- Takes all the exhaust air of a cleaning robot's suction fan through a HEPA 14 cassette, and leads it down out of the head.
- Datum: top of the steel head frame, at the robot's middle; y rear, z up.
- Fan outlet: level tube, 29 mm across, at x 41, z 33, ending at y 135. It needs a 35 mm hole for its grommet, in a 2.5 mm wall.
- Cassette: 127 mm wide at its foot and 128.5 at its top, 76 high, 20 thick, with a soft frame. Its top plate also closes the box. It is changed from above by hand.
- Way out: a slot 63 x 16 mm through frame and tray at y 168.5; the tray's underside is at z −5.5.
- Frame: M3 threads at x ±73, y 151.
- Room: y 122 to 185, up to z 95.
- Damp air. 2,000 a year.

Air must not get round the cassette, so the box is one piece. Apart from its inlet and outlet it is open only at the top, where the cassette goes in and shuts it. Injection moulding in ABS gives the tight guides that this needs.

The box is 132 mm wide, 49 deep and 78 high, with 2.5 mm walls. Two pairs of ribs hold the cassette upright from y 141 to 161, with 0.2 mm of play at the floor. They part the box into a front chamber for the fan's air and a rear one for clean air. The front wall has the 35 mm hole for the grommet.

From the rear chamber's floor a spout, 62 x 15 mm, passes down through frame and tray and ends level with the tray's underside, so the exhaust is let out below the head. The walls widen slightly upward, to release the core. Two ears on the floor take the M3 screws.

CAD program (CadQuery, mm):

```python
"""Filter box. Takes all of the fan's air through the filter, and leads it down through the frame and the tray, out of the head.

Here z is measured from the ground under the robot: the frame's top, which is the brief's z = 0, lies at 437.
"""

import math
import cadquery as cq

SIDES = (-1, 1)  # right, left
DRAFT = math.tan(math.radians(1))
THIN_ROOT_R = 1.2
CLEAR = {3: 3.4, 4: 4.5, 5: 5.5, 6: 6.6, 2.9: 3.3, 3.5: 4}  # clearance hole for each screw
TRAY_TOP = 434
TRAY_T = 2.5
AIR_PORT = (72, 72)
DOME_Z = 447
FOAM_GAP = 2.8
FRAME_T = 3
FRAME_TOP = TRAY_TOP + FRAME_T
HORN_AT = (-31, 17.5)
FAN_Z = DOME_Z + TRAY_T + FOAM_GAP
BOX_HALF, BOX_Y, BOX_TOP, BOX_WALL, BOX_INLET_D, FILTER_Y, SPOUT = 66, (128, 177), 515, 2.5, 35, (141, 161), (62, 15)  # the filter's box


def tapered(w, h, r, *rows):
    """A solid through a rounded rectangle that is grown by so much at each height: rows of (growth, height)."""
    sections = [
        cq.Sketch().rect(w + 2 * by, h + 2 * by).vertices().fillet(r + by).moved(cq.Location((0, 0, z)))
        for by, z in rows
    ]
    return cq.Workplane("XY").placeSketch(*sections).loft(ruled=True)


BOX_INLET = (AIR_PORT[0] + HORN_AT[0], BOX_Y[0], FAN_Z + HORN_AT[1])
SPOUT_PLACE = (0, BOX_Y[1] - 1 - SPOUT[1] / 2, FRAME_TOP)
FILTER_MID = sum(FILTER_Y) / 2


def box_taper(inset, z0, z1):
    """The filter box's outside, or with an inset its inside."""
    rows = [((z - BOX_INLET[2]) * DRAFT * 0.6 - inset, z) for z in (z0, z1)]
    return tapered(2 * BOX_HALF, BOX_Y[1] - BOX_Y[0], 5, *rows).translate((0, sum(BOX_Y) / 2, 0))


t, floor, foot = BOX_WALL, FRAME_TOP + BOX_WALL, TRAY_TOP - TRAY_T - FRAME_TOP

box = box_taper(0, FRAME_TOP, BOX_TOP).cut(box_taper(t, floor, BOX_TOP))

# ribs that hold the filter
rib = tapered(7, 2.4, 0.75, (0, floor), (-0.65, BOX_TOP - 4))
for side in SIDES:
    for y in (FILTER_Y[0] - 1.3, FILTER_Y[1] + 1.3):
        box = box.union(rib.translate((side * (BOX_HALF - t - 1.5), y, 0)))


def is_rib_root(edge):
    """An upright edge where a rib meets the side wall."""
    c = edge.Center()
    return (
        edge.Length() > BOX_INLET_D
        and abs(c.x) > BOX_HALF - t - 1
        and FILTER_Y[0] - 4 < c.y < FILTER_Y[1] + 4
        and floor + 1 < c.z < BOX_TOP - 4
    )


box = box.edges().filter(is_rib_root).fillet(THIN_ROOT_R)
box = box.edges().filter(lambda edge: abs(edge.Center().z - floor) < 0.01).fillet(THIN_ROOT_R)

# screw ears
ears = (
    cq.Workplane("XY", origin=(0, FILTER_MID, FRAME_TOP))
    .rect(2 * BOX_HALF + 26, 14)
    .extrude(BOX_WALL)
    .edges("|Z")
    .fillet(6)
)
box = box.union(ears)

# spout
box = box.union(tapered(*SPOUT, 7, (-0.1, foot), (0, 0)).translate(SPOUT_PLACE))
box = box.cut(tapered(*SPOUT, 7, (-2.1, foot), (-2, t + THIN_ROOT_R)).translate(SPOUT_PLACE))

# inlet
inlet = (
    cq.Workplane("XZ", origin=(BOX_INLET[0], BOX_INLET[1] - 1, BOX_INLET[2]))
    .circle(BOX_INLET_D / 2)
    .extrude(-(t + 2))
)
box = box.cut(inlet)

# screw holes
screws = (
    cq.Workplane("XY", origin=(0, FILTER_MID, floor + 1))
    .pushPoints([(side * (BOX_HALF + 7), 0) for side in SIDES])
    .circle(CLEAR[3] / 2)
    .extrude(-13)
)
box = box.cut(screws)

result = box
```
